Design the arm that joins a drag chain to a moving table and carries the plugs where the leads leave the chain.

Datum: the table's left face, at its underside, abreast of the chain's last pin. I give left, back, up.

- Table edge, 10 mm thick: M4 threads, 8.5 deep, at (0, 87, 5) and (0, 99, 5).
- Chain end, 26 wide and 33 long, lying on your piece at height 30, centred 30 left. Two M3 screws from above, 15 and 25 back.
- Two in-line connectors, 18 in diameter and 40 long, side by side at height 30, centred 26 and 45 left, 69 back. Cable ties hold them.
- A ferrite of the same diameter, 26 long, 45 left, 114 back.

Allow 10 N from chain and leads in any direction, reversing at every stroke. Yearly: 300.

Chain end and plugs lie at one height, 25 mm above the table's screws, so one sheet with one bend serves: a leg down the table's edge and a flat tray on top.

The tray is 37 mm wide, the two connectors side by side, and 120 mm long, which takes chain end, connectors and ferrite in a row. Beside the chain end it is cut back to the chain's 26 mm. Ties pass round tray and connectors. A 24 mm wide arm joins tray and leg, with two M4 clearance holes.

The sheet is 304, 3.04 mm thick, so the chain's M3 screws get six turns of thread and need no nuts. The chain's screws sit 73 mm ahead of the arm's middle; 10 N there twists it with 0.73 N m, about 10 MPa, which is harmless under reversing load. It is laser cut, folded, tapped and tumbled, with no coat to wear off under the ties.

The model, in FreeCAD:

```python
"""Y chain bracket. Origin: on its top, at the table's left face, 30 above the brief's datum and 37 in front of it; x points right, y back, z up."""

import math
import FreeCAD as App
import Part
from FreeCAD import Vector

UP = Vector(0, 0, 1)
RIGHT = Vector(1, 0, 0)
BACK = Vector(0, 1, 0)
CLEARANCE = {3: 3.4, 4: 4.5, 5: 5.5, 6: 6.6, 8: 8.5}
BASE_H = 105
FOOT_H = 25
BASE_TOP = FOOT_H + BASE_H
DECK_TOP = BASE_TOP - 2
SADDLE_Y = 128
TABLE_W = 132
TABLE_Z = 160
TABLE_T = 10
LINK_H = 16
LINK_W = 26
CHAIN_END_L = 33
CHAIN_END_SCREWS = (15, 25)
Y_CHAIN = {"fixed": (-96, 528, DECK_TOP + LINK_H / 2), "end": (363, 62)}
Y_BRACKET_X, Y_BRACKET_Y, Y_BRACKET_ARM, Y_BRACKET_SCREWS = (-120, -83), (174, 294), (246, 270), (252, 264)
Y_BRACKET_T, Y_BRACKET_R = 3.04, 3.2
Y_BRACKET_TOP = Y_CHAIN["fixed"][2] + Y_CHAIN["end"][1] - LINK_H / 2


def drilled(shape, places, way, d, depth):
    return shape.cut([Part.makeCylinder(d / 2, depth, place, way * -1) for place in places])


def rounded(corners):
    """A polygon of (u, v, corner radius)."""
    points = [Vector(u, v, 0) for u, v, radius in corners]
    starts, ends, arcs = [], [], []
    for i, (u, v, radius) in enumerate(corners):
        corner = points[i]
        a = (points[i - 1] - corner).normalize()
        b = (points[(i + 1) % len(points)] - corner).normalize()
        half = a.getAngle(b) / 2
        start = corner + a * (radius / math.tan(half))
        end = corner + b * (radius / math.tan(half))
        middle = corner + (a + b).normalize() * (radius / math.sin(half) - radius)
        starts.append(start)
        ends.append(end)
        arcs.append(Part.Arc(start, middle, end).toShape() if radius else None)
    edges = []
    for i, arc in enumerate(arcs):
        edges.append(Part.LineSegment(ends[i - 1], starts[i]).toShape())
        if arc:
            edges.append(arc)
    return Part.Face(Part.Wire(edges))


def along_y(section, y0, y1):
    section = section.rotated(Vector(0, 0, 0), RIGHT, 90)
    return section.translated(BACK * y0).extrude(BACK * (y1 - y0))


x0, x1 = (x + TABLE_W / 2 for x in Y_BRACKET_X)
y0, y1 = (y - SADDLE_Y for y in Y_BRACKET_Y)
foot, pin = TABLE_Z - Y_BRACKET_TOP, Y_CHAIN["fixed"][1] - Y_CHAIN["end"][0] - SADDLE_Y

arm = along_y(rounded([
    (0, foot, 0),
    (0, 0, Y_BRACKET_R + Y_BRACKET_T),
    (x1, 0, 0),
    (x1, -Y_BRACKET_T, 0),
    (-Y_BRACKET_T, -Y_BRACKET_T, Y_BRACKET_R),
    (-Y_BRACKET_T, foot, 0),
]), *(y - SADDLE_Y for y in Y_BRACKET_ARM))

notch_x = Y_CHAIN["fixed"][0] + (TABLE_W - LINK_W) / 2
notch_y = pin + CHAIN_END_L + 5
plate = rounded([
    (notch_x, y0, 0),
    (x1, y0, 3),
    (x1, y1, 3),
    (x0, y1, 3),
    (x0, notch_y, 0),
    (notch_x, notch_y, 2),
]).extrude(UP * -Y_BRACKET_T)

bracket = arm.fuse(plate).removeSplitter()
bracket = drilled(bracket, [Vector(0, y - SADDLE_Y, foot + TABLE_T / 2) for y in Y_BRACKET_SCREWS], RIGHT, CLEARANCE[4], Y_BRACKET_T)
bracket = drilled(bracket, [Vector(Y_CHAIN["fixed"][0] + TABLE_W / 2, pin + step, 0) for step in CHAIN_END_SCREWS], UP, 3, Y_BRACKET_T)

result = bracket
Part.show(result)
```
